A 24 kg battery, 240 wide, 440 long and 187 high, sits in a steel hull. Please design the wall that stands at each end of it, 200 a year.

Heights are from the hull's inside floor. The hull is 334 mm wide inside, with 5 mm radii in its bottom corners. The battery's top is at 194. Two flat straps run along it at 95 mm either side of the middle, and each end is pulled down by an M8 screw 22 mm beyond the wall's battery side, level with the battery's top. The screws can only be reached from above.

Cables pass on both sides of the battery in 25 mm grommets, 144 mm from the middle, at heights 48 and 143. If the machine runs into a kerb, take 5 g: 1.2 kN from the battery against the wall.

The wall must stop the battery, hold its straps and let cables by. A 4 mm S235 sheet with one bend does all three: the upright is the stop, and the flange on top, 34 mm from the battery side to its edge, takes the straps. Its top face is at 194, level with the battery, so the straps lie flat.

Nobody can hold a nut under the flange, so it has two 10.5 mm holes for M8 weld nuts, at 95 mm either side and 22 mm out.

As a strip held only at the hull's sides, and pushed over the battery's 240 mm of width, the upright sees 1,200 × (333.5 / 4 - 240 / 8) = 64 Nm. Over 187 mm of height that is about 130 MPa, where S235 yields at 235, and the welded floor edge and the flange bring it lower. It is 333.5 mm wide for a 0.25 mm weld gap a side, with 5 mm lower corners to fit the hull's bends. The four cable holes are 25 mm.

The part in build123d (millimetres):

```python
"""Bulkhead. The hull's inside floor is at z = 142, and the wall's battery side at y = 0."""

from build123d import *

WELD_NUT_HOLE = 10.5
HULL_X, HULL_T, HULL_Z = 172, 5, (137, 370)
SHEET_T = 4
FLOOR_Z, INSIDE_X = HULL_Z[0] + HULL_T, HULL_X - HULL_T
FIT_GAP = 0.25  # between plates that are welded
BULKHEAD_FLANGE = 34
LOOM_X, LOOM_ZS, GROMMET_D = 144, (190, 285), 25
BATTERY_SIZE = (240, 440, 187)
TRAY_T = 3
MAT_FITTED = 4
BATTERY_Z = FLOOR_Z + TRAY_T + MAT_FITTED
BATTERY_TOP = BATTERY_Z + BATTERY_SIZE[2]
STRAP_X = 95
STRAP_SCREW = 22


def outline(points, plane=Plane.XY):
    """A closed outline; a third number rounds that corner."""
    with BuildSketch() as sketch:
        Polygon(*[p[:2] for p in points], align=None)
        for p in points:
            if len(p) > 2:
                fillet(sketch.vertices().sort_by_distance((*p[:2], 0))[0], p[2])
    face = sketch.sketch.face()
    return plane * (face if face.normal_at().Z > 0 else -face)


def folded(path, t, r, plane):
    """The section of a sheet that is folded square along its middle line."""
    sides = []
    for side in (1, -1):
        line = []
        for k, p in enumerate(path):
            ways = [(Vector(b) - Vector(a)).normalized() for a, b in zip(path, path[1:])][max(k - 1, 0):k + 1]
            corner = Vector(p) + sum((Vector(-w.Y, w.X) for w in ways), Vector()) * (side * t / 2)
            radius = [r if ways[0].cross(ways[1]).Z * side > 0 else r + t] if len(ways) == 2 else []
            line.append((corner.X, corner.Y, *radius))
        sides += line[::side]
    return outline(sides, plane)


t = SHEET_T
with BuildPart() as part:
    extrude(folded([(t / 2, FLOOR_Z), (t / 2, BATTERY_TOP - t / 2), (BULKHEAD_FLANGE, BATTERY_TOP - t / 2)], t, t, Plane.YZ), amount=INSIDE_X - FIT_GAP, both=True)
    fillet(part.edges().filter_by(Axis.Y).group_by(Axis.Z)[0], HULL_T)
    with Locations(Plane.XZ):
        with Locations(*[(s * LOOM_X, z) for s in (-1, 1) for z in LOOM_ZS]):
            Hole(GROMMET_D / 2, t)
    with Locations(*[(s * STRAP_X, STRAP_SCREW, BATTERY_TOP) for s in (-1, 1)]):
        Hole(WELD_NUT_HOLE / 2, t)

result = part.part
```
